A drone's landing leg turns on a fixed 5.96 mm steel shaft between two plates. The leg is narrower than the gap and must stay near the front plate, where its link is. This part fills the space behind it.

- From the front plate's inner face, the leg's rear face is at 29.5 mm and the rear plate's inner face at 41 mm.
- The shaft passes through the part.
- The leg swings 75° twice a flight, and its aluminium face may rub on the part.
- Sideways push from the leg: a few newtons.
- Room around the shaft: 16 mm across.
- No lubrication; dust and dry grass, 0 to 40 °C.
- 1,000 a year.

A plain sleeve on the shaft does this job. It is 11.4 mm long for a space of 11.5 mm, so the leg stays near the front plate but is never pinched. Acetal slides on anodised aluminium and steel without grease, which would collect dust.

The bore is 6.1 mm, a loose fit on the 5.96 mm shaft, because the sleeve carries no load across the axis. At 9 mm outside, its wall is 1.45 mm, and the ring-shaped end gives the leg enough face to rub on under a few newtons. Rod is bought at 10 mm, the nearest common size above, then turned to 9 mm, drilled and parted off in one clamping.

The part in build123d (millimetres):

```python
"""Pivot sleeve. Origin on the shaft's axis, at the rear plate's inner face; z points to the front plate.
GEAR_FRONT and GEAR_REAR are the plates' inner faces, measured from the leg's middle."""

from build123d import *

HINGE_L = 41
SOCKET_R = 14.5
LEG_SHAFT_D = 6
GEAR_FRONT = -15
GEAR_REAR = GEAR_FRONT + HINGE_L
Z = Vector(0, 0, 1)


def rod(d, start, way, length, d_end=None, mode=Mode.ADD):
    plane = Plane(start, z_dir=way)
    add(Solid.make_cone(d / 2, d_end / 2, length, plane) if d_end else Solid.make_cylinder(d / 2, length, plane), mode=mode)


def bore(d, start, way, length, d_end=None):
    rod(d, start, way, length, d_end, Mode.SUBTRACT)


d = LEG_SHAFT_D + 3
length = GEAR_REAR - SOCKET_R - 0.1
wall = 1.45

with BuildPart() as part:
    rod(d, (0, 0, 0), Z, length)
    bore(d - 2 * wall, (0, 0, 0), Z, length)

result = part.part
```
